Needed at 20,000 a year, this is the upper deck of a small four-rotor aircraft; it ties the tops of the arms together and carries the flight controller. With the deck's centre as datum and y forward, the arms lie at 45, 135, 225 and 315 degrees, and each has four M2.5 screws from above: two 36 mm out along the arm's line and 8 mm to either side of it, and two 55.5 mm out and 11.2 mm to either side. The controller's box, 30 mm wide and 40 mm long, is taped at the centre, and four thin leads come up from below to plugs along its left side, within 17 mm of the middle, and two more to plugs in its front, within 12 mm of the middle; in flight each arm pushes inward with 28 N.

Four arms push toward the middle, so the plate needs straight, flat paths between them and little elsewhere. FR4 of 1.6 mm, routed like a circuit board, gives that without a press tool. The plan is a square of about 109 mm with its corners cut off across the arms; its sides are hollowed to 48 mm from the centre.

Slots of 8 × 27 mm stand at x = ±23 mm. The left one begins 4 mm from the box and lets the leads rise beside their plugs; its twin makes the plate symmetrical, so it can't be fitted back to front. Two windows of 24 × 18 mm, before and behind the centre, save about 2.5 g and still leave a solid strip 34 mm long for the box's tape; the front one also lets the other two leads rise. Another pair of slots, 6 × 28 mm, lies further out.

The model, in CadQuery:

```python
"""Top plate."""

import math
import cadquery as cq

ARM_ANGLES = (45, 135, 225, 315)
PLATE_T = 1.6
OUTER_SCREWS = [(55.5, 11.2), (55.5, -11.2)]
INNER_SCREWS = [(36, 8), (36, -8)]
FRAME_HOLE = 2.7
PLATE_CORNER_R, TOP_CORNER_HALF, TOP_WAIST = 61.7, 15.3, 48
TOP_WINDOW_Y, TOP_WINDOW = 26, (24, 18, 4)
TOP_SLOTS = [(23, 8, 27, 3), (38, 6, 28, 2.5)]  # x, width, length, corner


def polar(r, angle):
    return r * math.cos(math.radians(angle)), r * math.sin(math.radians(angle))


def turned(point, angle):
    x, y = point
    return polar(math.hypot(x, y), math.degrees(math.atan2(y, x)) + angle)


def top_plate_outline():
    start, end = (PLATE_CORNER_R, -TOP_CORNER_HALF), (PLATE_CORNER_R, TOP_CORNER_HALF)
    outline = cq.Workplane("XY").moveTo(*turned(start, ARM_ANGLES[0]))
    for angle in ARM_ANGLES:
        outline = outline.lineTo(*turned(end, angle)).threePointArc(
            polar(TOP_WAIST, angle + 45), turned(start, angle + 90)
        )
    return outline.close()


def rounded_windows(points, width, length, corner):
    return (
        cq.Workplane("XY")
        .pushPoints(points)
        .rect(width, length)
        .extrude(PLATE_T)
        .edges("|Z")
        .fillet(corner)
    )


def on_arms(points):
    """Points of one arm, on all four."""
    return [turned(p, angle) for angle in ARM_ANGLES for p in points]


thickness = PLATE_T
holes = on_arms(OUTER_SCREWS + INNER_SCREWS)
d = FRAME_HOLE

board = top_plate_outline().extrude(thickness).edges("|Z").fillet(2)

board = board.cut(rounded_windows([(0, TOP_WINDOW_Y), (0, -TOP_WINDOW_Y)], *TOP_WINDOW))
for x, *size in TOP_SLOTS:
    board = board.cut(rounded_windows([(x, 0), (-x, 0)], *size))

board = board.cut(cq.Workplane("XY").pushPoints(holes).circle(d / 2).extrude(thickness))

result = board
```
